The air manifold of a therapy glove is a length of white ABS tube, 15 mm outside and 12 mm inside, sawn square at both ends. Close those ends. Each glove has two, so we buy 120,000 a year.

The air inside runs from -70 to +170 kPa, and a leak would slow the whole hand. The edge of the nearest side port is 6.5 mm from the tube's end, and a valve's spigot sits in it, so stay clear of that. The manifold hangs behind the wearer's wrist, where sleeves and bedding brush against it. It is never opened again after assembly.

Since the tube is never reopened, I cement the cap in, and I make it of ABS so that cap and tube take the same solvent cement. At 170 kPa the 12 mm bore pushes on it with 113 mm² x 0.17, or 19 N.

A spigot 11.8 mm across leaves 0.1 mm all round for the cement. It goes 3 mm deep, which stays 3.5 mm clear of the port. That gives about 100 mm² of joint, so the cement carries only 0.2 MPa in shear. A small lead at its end guides it into the sawn bore.

The spigot is hollow with a wall of 1.2 to 1.3 mm, since a solid one would sink the disc badly. At its root the wall is still 87% of the 1.5 mm disc, where about 60% is the usual limit, so a faint ring may sink into the outer face. It harms neither the seal nor the strength, and I accept it. The disc matches the tube's 15 mm, and its outer edge is rounded to 1 mm where cloth brushes past. A plain two-plate mould makes it.

The model, in build123d:

```python
"""End cap."""

from build123d import *

MANIFOLD_D = 15
MANIFOLD_WALL = 1.5
END_T = 1.5
GLUE_GAP = 0.1


def turned(profile):
    """A solid of revolution about z through (radius, z)."""
    with BuildPart() as part:
        with BuildSketch(Plane.XZ):
            Polygon(*profile, align=None)
        revolve(axis=Axis.Z)
    return part.part


r, spigot = MANIFOLD_D / 2 - MANIFOLD_WALL - GLUE_GAP, 3
with BuildPart() as part:
    add(turned([(0, 0), (r - 1.3, 0), (r - 1.2, -spigot), (r - 0.3, -spigot), (r, 0.4 - spigot), (r, 0), (MANIFOLD_D / 2, 0), (MANIFOLD_D / 2, END_T), (0, END_T)]))
    fillet(part.edges().sort_by(Axis.Z)[-1], 1)

result = part.part
```
